- The moving rod of an electric actuator: it pushes with up to 1,270 N at 200 mm/s, and a ball screw reaches into it from behind.
- Datum: the rod's rear face, which seats on a carrier. The end piece seats 124 mm ahead of it.
- Both neighbours enter the rod with the same plug: pilot 26.44 x 3, relief to 6, then M26 x 1.5 to 16.
- Inside, a plastic bush of 23.8 diameter on the screw's tip travels between 22 and 88 mm from the datum.
- Outside, it runs in a PTFE-lined bush of 30.03 bore, 25 long, and through a rubber wiper for a 30 mm rod.
- Indoor air with dust; side loads are taken elsewhere.
- 400 a year.

The screw needs room inside, so the rod starts as drawn C45 tube. It is bored through to 24 mm, true to the outside, because the screw's tip is centred from this bore.

Each end has a 26.5 mm pilot to centre the plug, then M26 x 1.5 and a relief for the threading tool. The sockets end 20.5 mm from the faces, so the plain bore covers the tip bush's whole travel with 1.5 mm to spare at the rear. The thinnest wall is 1.7 mm, over the pilots and reliefs: 1,270 / 152 = 8 MPa.

Dust and a lined bush call for a hard, smooth surface. The outside is ground to 29.94 mm and hard chromed 15 µm thick, which makes 29.97 and leaves 0.06 mm of play in the bush. A 0.5 mm chamfer at the front leads it through the wiper.

The model, in OpenSCAD:

```openscad
// Rod.

$fn = 96;
eps = 0.01;

// chamfer round the outside of the front end; all other broken edges
LEAD_IN = 0.5;
EDGE = 0.3;

ROD_D = 29.94;  // 30 f7 once it is chromed
ROD_BORE = 24;
ROD_X = 100;
ROD_END = 224;
ROD_L = ROD_END - ROD_X;
ROD_THREAD = 26;
ROD_PILOT = 26.5;
RELIEF_L = 3;
SOCKET_PILOT_L = 4;
SOCKET_L = 20.5;

// Half section of the solid bar, with its outer edges chamfered.
module bar_section() {
    polygon([
        [0, 0],
        [ROD_D / 2 - EDGE, 0],
        [ROD_D / 2, EDGE],
        [ROD_D / 2, ROD_L - LEAD_IN],
        [ROD_D / 2 - LEAD_IN, ROD_L],
        [0, ROD_L]
    ]);
}

// Pilot, thread and relief in one end of the rod, from its face inward.
module rod_socket() {
    polygon([
        [0, -eps],
        [ROD_PILOT / 2 + EDGE + eps, -eps],
        [ROD_PILOT / 2, EDGE],
        [ROD_PILOT / 2, SOCKET_PILOT_L],
        [ROD_THREAD / 2, SOCKET_PILOT_L],
        [ROD_THREAD / 2, SOCKET_L - RELIEF_L],
        [ROD_PILOT / 2, SOCKET_L - RELIEF_L],
        [ROD_PILOT / 2, SOCKET_L],
        [0, SOCKET_L]
    ]);
}

module rod() {
    rotate_extrude()
        difference() {
            bar_section();
            translate([-eps, -eps])
                square([ROD_BORE / 2 + eps, ROD_L + 2 * eps]);
            rod_socket();
            translate([0, ROD_L])
                mirror([0, 1])
                    rod_socket();
        }
}

rod();
```
